A fixed axle for the tensioning wheel of a rubber track. The wheel turns on it; the axle itself is clamped in a fork.

All from the axle's middle, the same on both sides:
- A 6204 bearing (20 bore, 14 wide) begins at 9.75 mm. Its inner ring must slide on by hand and carry no clamping force.
- A steel cup with a 20.2 mm bore slips over each end. The inside of its floor must rest on the axle's end, 43 mm out.
- An M10 screw through each cup's floor draws the cup tight and reaches 12.5 mm into the axle.
- Each bearing brings 3.1 kN; the fork supports the cups 45 mm out.
- 400 a year.

The ends are set at 43 mm, so the axle is 86 mm long, turned from C45 bar.

The journals are 19.987 mm, a sliding fit for rings that stand still. Between the bearings the axle steps up to 25 mm. That shoulder ends 1 mm short of each ring, so it keeps the axle from slipping out yet never presses on the balls; the screws clamp only the cups on the axle's ends.

Bending peaks under the bearings: 3.1 kN x 28 mm = 87 N m. On 20 mm with the 8.5 mm thread core taken out, that is about 115 MPa, well within C45. The M10 threads are 24 mm deep, about twice what the screws use, so they can't bottom before they clamp. An 0.8 mm chamfer leads the bearings on.

CAD program (build123d, mm):

```python
"""Idler axle."""

import math
from build123d import *

PITCH = {3: 0.5, 4: 0.7, 5: 0.8, 6: 1, 8: 1.25, 10: 1.5, 16: 2}
BEARING_ID = 20
BEARING_OD = 47
BEARING_W = 14
JOURNAL_D = BEARING_ID - 0.013
END_FLOAT, SHOULDER_GAP = 0.25, 1  # beside each inner ring, so that the screws put no thrust on the balls
WHEEL_SEAL = (30, BEARING_OD, 7)
AXLE_SHOULDER, AXLE_THREAD, AXLE_DRILL = 25, 24, 30
SPACER_OD = WHEEL_SEAL[0]
SPACER_L = 23
SPACER_FLOOR = 4
SHIM = (10.5, SPACER_OD, 1)  # slid in once the wheel is seated, one on each side, thicker or thinner as the welded gap needs
AXLE_END = BEARING_W + END_FLOAT + SPACER_L + SHIM[2]  # from the hub's shoulder to the plate
LEAD_IN = 0.8
FORK_W = 96
IDLER_SEAT = FORK_W / 2 - AXLE_END


def slope(degrees):
    return math.tan(math.radians(degrees))


def tapped_end(z, way):
    """Section of the M10 hole in the end at z of an axle or shaft, from the axis outward."""
    core = (10 - PITCH[10]) / 2
    return [(r, z + way * depth) for r, depth in ((0, AXLE_DRILL + core * slope(20)), (core, AXLE_DRILL), (core, AXLE_THREAD), (5, AXLE_THREAD), (5, 0.5), (5.5, 0))]


def axle_half(seat):
    return seat + AXLE_END - SHIM[2] - SPACER_FLOOR  # the screws clamp the spacers' floors on the axle's ends


seat = IDLER_SEAT

half, r, shoulder = axle_half(seat), JOURNAL_D / 2, seat - SHOULDER_GAP
with BuildPart() as part:
    with BuildSketch(Plane.XZ):
        Polygon((0, 0), (AXLE_SHOULDER / 2, 0), (AXLE_SHOULDER / 2, shoulder), (r, shoulder), (r, half - LEAD_IN), (r - LEAD_IN, half),
                *reversed(tapped_end(half, -1)), align=None)
        mirror(about=Plane.XZ)
    revolve(axis=Axis.Z)

result = part.part
```
